Needle-wound coils need a former at each end of a motor's steel core, to keep the wire off the edges and out of the rotor's way. One design must serve both ends, so 2,400 are needed a year. Heights start at the core's end face.
- Core: 46 mm bore; 18 teeth, 3.4 wide, at 0°, 20° and so on, from the bore to radius 32; 1.4 mm holes at radius 32.7, at 0°, 120°, 240°.
- Slots are lined with 0.2 mm paper, whose edges have to be held in.
- Coils: 0.67 mm wire, built 2.2 high over the tooth's end; no bend sharper than the wire's own diameter.
- The needle needs a 1.5 mm lane between coils.
- Housing: 67.4 mm bore, ceiling at 3.7. Rotor: 45 mm across.
- Winding up to 120 °C; flame class V-0.

The coils press inward and outward as they are wound, so the ring has an outer wall and a post at each tooth's tip. Both are 3.1 mm high: a 0.8 mm arm plus 2.3 mm for the coil, which leaves 0.6 mm under the ceiling.

Glass-filled PA6 in a V-0 grade is stiff enough at 120 °C, and moulding suits 2,400 a year. Wall, posts and arms rise from one flat face, where a two-plate mould parts; only the pegs point the other way.

- The arms are 3.8 mm wide, a tooth plus paper on both sides, so they cover the liners' edges. Their top edges have a 0.7 mm radius for the wire.
- Posts are 6 mm wide, which leaves about 2 mm between neighbours for the needle. They start at radius 23.2, 0.7 mm from the rotor.
- Three 1.1 mm pegs locate the ring, and their even pitch lets it fit either end.
- A flat on the 67 mm wall keeps the gate's stub clear of the housing.

The model, in build123d:

```python
"""Stator insulator."""

import math
from build123d import *

SLOTS = 18
TOOTH_W = 3.4
YOKE_R = 32
PEGS = 3
PEG_R = 32.7
PEG_D = 1.1
PEG_L = 1.4
LINER_T = 0.2
COIL_BUILD = 2.3
INSULATOR_OD, INSULATOR_T, INSULATOR_FILLET, INSULATOR_CORNER, POST_R, POST_T, POST_W = 67, 0.8, 0.25, 3, 23.2, 1, 6
INSULATOR_H, INSULATOR_ARM = INSULATOR_T + COIL_BUILD, TOOTH_W + 2 * LINER_T
ARM_EDGE_R = 0.7  # the wire bends round these edges of the insulator's arms
GATE_FLAT_R = 33  # a flat on the insulator's wall keeps the gate's stub off the housing
DOWN = (Align.CENTER, Align.CENTER, Align.MAX)

outward = (Align.MIN, Align.CENTER)
with BuildPart() as insulator:
    with BuildSketch() as wall:  # outer wall, and the posts that keep the coils out of the bore
        Circle(INSULATOR_OD / 2)
        RegularPolygon(YOKE_R, SLOTS, major_radius=False, rotation=180 / SLOTS, mode=Mode.SUBTRACT)
        fillet(wall.face().inner_wires()[0].vertices(), INSULATOR_CORNER)
        with Locations((-GATE_FLAT_R, 0)):
            Rectangle(POST_W, INSULATOR_OD, align=(Align.MAX, Align.CENTER), mode=Mode.SUBTRACT)
        with PolarLocations(POST_R, SLOTS):
            Rectangle(POST_T, POST_W, align=outward)
    extrude(amount=INSULATOR_H)
    with BuildSketch():  # an arm over each tooth
        with PolarLocations(POST_R, SLOTS):
            Rectangle(YOKE_R - POST_R, INSULATOR_ARM, align=outward)
    extrude(amount=INSULATOR_T)
    top_edges = lambda length: [edge for edge in insulator.edges().filter_by_position(Axis.Z, INSULATOR_T, INSULATOR_T) if math.isclose(edge.length, length)]
    fillet(top_edges(YOKE_R - POST_R - POST_T), ARM_EDGE_R)
    fillet(top_edges(INSULATOR_ARM - 2 * ARM_EDGE_R), INSULATOR_FILLET)  # the arms' roots
    with PolarLocations(PEG_R, PEGS):
        Cylinder(PEG_D / 2, PEG_L, align=DOWN)

result = insulator.part
```
